A mains toggle switch, 100 V and 1.5 A, has to sit in the 18 mm thick hollow wall of a plastic tub whose inside is washed daily. The wall is curved to an outside radius of 194 mm and has a 22.2 mm hole straight through. The switch has a 6 mm threaded bush, 8 mm long. Behind the bush come a body of 13 × 8 × 10 mm and terminals, which end 15.1 mm from the bush's foot. Two leads, each 2.8 mm thick, must go down inside the wall: its skins are 2 mm thick, and the foam between them leaves a channel 6 mm deep along the inner skin. A 19 mm disc, 3 mm thick, will shut the side toward the washed room. The switch mustn't turn when its nut is tightened, and live parts need flame-retardant surroundings. Quantity: 200 a year.

Live terminals decide the material: ABS of grade V0, which also glues to the tub. The cup is round, so it is turned, and only the keying slot is milled.

The body is 22 mm across for the 22.2 mm hole. Outside, a 26 mm flange, 6 mm thick, covers the hole's edge. Overall it is 25 mm long, which takes the front panel, the 15.1 mm of switch behind it and the disc.

The front panel is 3 mm thick with a 6.2 mm hole for the bush. Behind it a slot, 8.2 mm wide and 2 mm deep, grips the 8 mm side of the switch's body, so the nut can be tightened from outside. The room behind is 18 mm across.

At the inner end a recess of 19.4 mm, 3 mm deep, takes the disc with space for sealant. A 6.4 mm hole in the underside passes both leads side by side, 5.6 mm together. It starts just beyond the disc, so the leads turn down inside the wall and never enter the washed room.

CAD program (CadQuery, mm):

```python
"""Switch cup. Z runs from its inner end, at z = 0, out through the tub's wall; -Y is down once it is fitted."""

import cadquery as cq

switch_cup_d = 22
switch_cup_l = 25
switch_neck = 19
switch_room = 18
switch_panel = 3
switch_cap = (19, 3)
switch_key, switch_way = (17.2, 8.2, 2), (6.4, 6.3)  # the slot that keeps the switch from turning; diameter and place of the leads' hole

neck = cq.Workplane("XY").circle(switch_cup_d / 2).extrude(switch_neck).faces("<Z").edges().chamfer(0.5)
flange = (
    cq.Workplane("XY", origin=(0, 0, switch_neck))
    .circle(switch_cup_d / 2 + 2)
    .extrude(switch_cup_l - switch_neck)
    .edges("%CIRCLE")
    .chamfer(0.5)
)
key = (
    cq.Workplane("XY", origin=(0, 0, switch_cup_l - switch_panel - switch_key[2]))
    .rect(*switch_key[:2])
    .extrude(switch_key[2])
    .edges("|Z")
    .fillet(2.2)
)
way = cq.Workplane("XZ", origin=(0, 0, switch_way[1])).circle(switch_way[0] / 2).extrude(switch_cup_d)

cup = (
    neck.union(flange)
    .faces("<Z")
    .workplane(origin=(0, 0, 0))
    .cboreHole(switch_room, switch_cap[0] + 0.4, switch_cap[1], switch_cup_l - switch_panel - switch_key[2])
    .cut(key)
    .faces(">Z")
    .workplane(origin=(0, 0, switch_cup_l))
    .hole(6.2)
    .cut(way)
)

result = cup
```
